Design the insulating block that holds two charging contacts on the tail of a robotic mower. The mower backs against sprung fingers in its dock and charges at 29.4 V and up to 8 A.

Datum: the flat tail wall, and a centre on it.

- Four M4 screws at 22 mm to each side and 18 mm above and below the centre pass through contacts, block and wall. One on each contact also carries the current inside.
- Each contact is a strip 60 x 18 x 1.5 mm on one horizontal pair of screws. Its back lies 17 mm behind the wall.
- The current path must not depend on the block staying tight. An M4 nut, 7 mm across flats and 3.2 high, sits behind the contact on every screw for this.
- Cooling fins leave 85 mm of width; the wall is free from 42 mm below the centre to 44 above.
- The mower may push with 110 N.
- Rain, hosing, and possible arcing at the contacts. Yearly need: 1,500.

Arcing and a live 8 A joint ask for an insulator that does not carry a flame, so the block is moulded in V0-grade glass-filled nylon.

It is an open-backed box, 72 x 76 x 17 mm, with 2.5 mm walls; solid, it would sink and warp. Four posts, 11.5 mm across at the foot, surround the screws and carry the clamping force from the contacts to the wall. The dock's 110 N is small: over about 85 mm2 a post it gives 0.3 MPa.

Each post ends in a hexagonal pocket 3.4 mm deep. The 3.2 mm nut stands flush with the face and does not touch the pocket's floor. The contact is therefore gripped between screw head and nut, metal on metal, and stays tight if the nylon creeps. The pocket also keeps the nut from turning.

The sides have 3 degrees of draft, and the outer edge is rounded by 3 mm.

The box's rim lies on the wall without a seal, so rain and hose water can creep in. Behind a closed rim they would stand at the back of the contacts. A notch in the middle of the rim's lower edge, 6 mm wide and 2 mm deep from the wall, lets them out. The draft inside the box falls toward the wall, and so leads the water to the notch.

The part in build123d (millimetres):

```python
"""Contact block. Origin at the centre on the tail wall; Y points down and Z aft."""

import math
from build123d import *

M4_HOLE = 4.5
BLOCK = (72, 76, 17)
CONTACT_X = 22
CONTACT_DZ = 18
DRAIN = (6, 2)  # notch in the rim: its width, and its depth from the wall


def slope(degrees):
    return math.tan(math.radians(degrees))


def polar(radius, degrees):
    return radius * math.cos(math.radians(degrees)), radius * math.sin(math.radians(degrees))


def circle_of(diameter, count, start=0):
    return [polar(diameter / 2, start + k * 360 / count) for k in range(count)]


def oblong(width, length, radius, x=0, y=0):
    return [(x + a * width / 2, y + b * length / 2, radius) for a, b in ((1, -1), (1, 1), (-1, 1), (-1, -1))]


def set_in(corners, inset, z=0):
    """For each corner (x, y, radius) of a counter-clockwise outline that is set in: its tip and radius, the ways in and out, and the turn."""
    points = [Vector(c[0], c[1], z) for c in corners]
    for k, corner in enumerate(corners):
        a, b = (points[k] - points[k - 1]).normalized(), (points[(k + 1) % len(points)] - points[k]).normalized()
        turn, na, nb = math.atan2(a.cross(b).Z, a.dot(b)), Vector(-a.Y, a.X), Vector(-b.Y, b.X)
        radius = max(corner[2] - math.copysign(1, turn) * inset, 0.5) if len(corner) > 2 and corner[2] else 0
        yield points[k] + (na + nb) * (inset / (1 + na.dot(nb))), radius, a, b, turn


def outline(corners, inset=0, z=0):
    """A face through corners (x, y, radius), set in by inset."""
    runs = []
    for tip, radius, a, b, turn in set_in(corners, inset, z):
        if radius:
            reach = radius * math.tan(abs(turn) / 2)
            runs.append((tip - a * reach, tip + (b - a).normalized() * radius * (1 / math.cos(turn / 2) - 1), tip + b * reach))
        else:
            runs.append((tip,))
    edges = []
    for before, run in zip([runs[-1], *runs], runs):
        edges.append(Edge.make_line(before[-1], run[0]))
        if len(run) == 3:
            edges.append(Edge.make_three_point_arc(*run))
    return Face(Wire(edges))


def tiers(corners, *levels):
    """A body of one outline, ruled through levels (z, inset)."""
    return Solid.make_loft([outline(corners, inset, z).outer_wire() for z, inset in levels], ruled=True)


def drafted(corners, base, tip, inset=0, draft=1.0):
    """A body that narrows from its base toward its tip."""
    return tiers(corners, (base, inset), (tip, inset + abs(tip - base) * slope(draft)))


def pin(x, y, tip, root, d, draft=0.0):
    """A round boss or core, d across at its tip and wider toward its root."""
    plane, length = Plane((x, y, tip), x_dir=(1, 0, 0), z_dir=(0, 0, math.copysign(1, root - tip))), abs(root - tip)
    return Solid.make_cone(d / 2, d / 2 + length * slope(draft), length, plane) if draft else Solid.make_cylinder(d / 2, length, plane)


def stud_pockets():
    """They hold the nuts that clamp the contacts to their studs, metal on metal."""
    return [Pos(x, y) * drafted(circle_of(8.5, 6), BLOCK[2] + 1, BLOCK[2] - 3.4, 0, 0.6) for x, y, _ in oblong(2 * CONTACT_X, 2 * CONTACT_DZ, 0)]


studs = [p[:2] for p in oblong(2 * CONTACT_X, 2 * CONTACT_DZ, 0)]
with BuildPart() as block:
    add(drafted(oblong(*BLOCK[:2], 8), 0, BLOCK[2], 0, 3))
    fillet(block.edges().group_by(Axis.Z)[-1], 3)
    add(drafted(oblong(*BLOCK[:2], 8), -1, BLOCK[2] - 2.5, 2.5, 3), mode=Mode.SUBTRACT)
    add([pin(x, y, 0, BLOCK[2] - 1, 11.5, 1) for x, y in studs])
    add([pin(x, y, BLOCK[2] + 1, -1, M4_HOLE, 0.55) for x, y in studs] + stud_pockets(), mode=Mode.SUBTRACT)
    add(drafted(oblong(DRAIN[0], 8, 0, 0, BLOCK[1] / 2), -1, DRAIN[1], -slope(3), 3), mode=Mode.SUBTRACT)  # drains the box at its lower edge

result = block.part
```
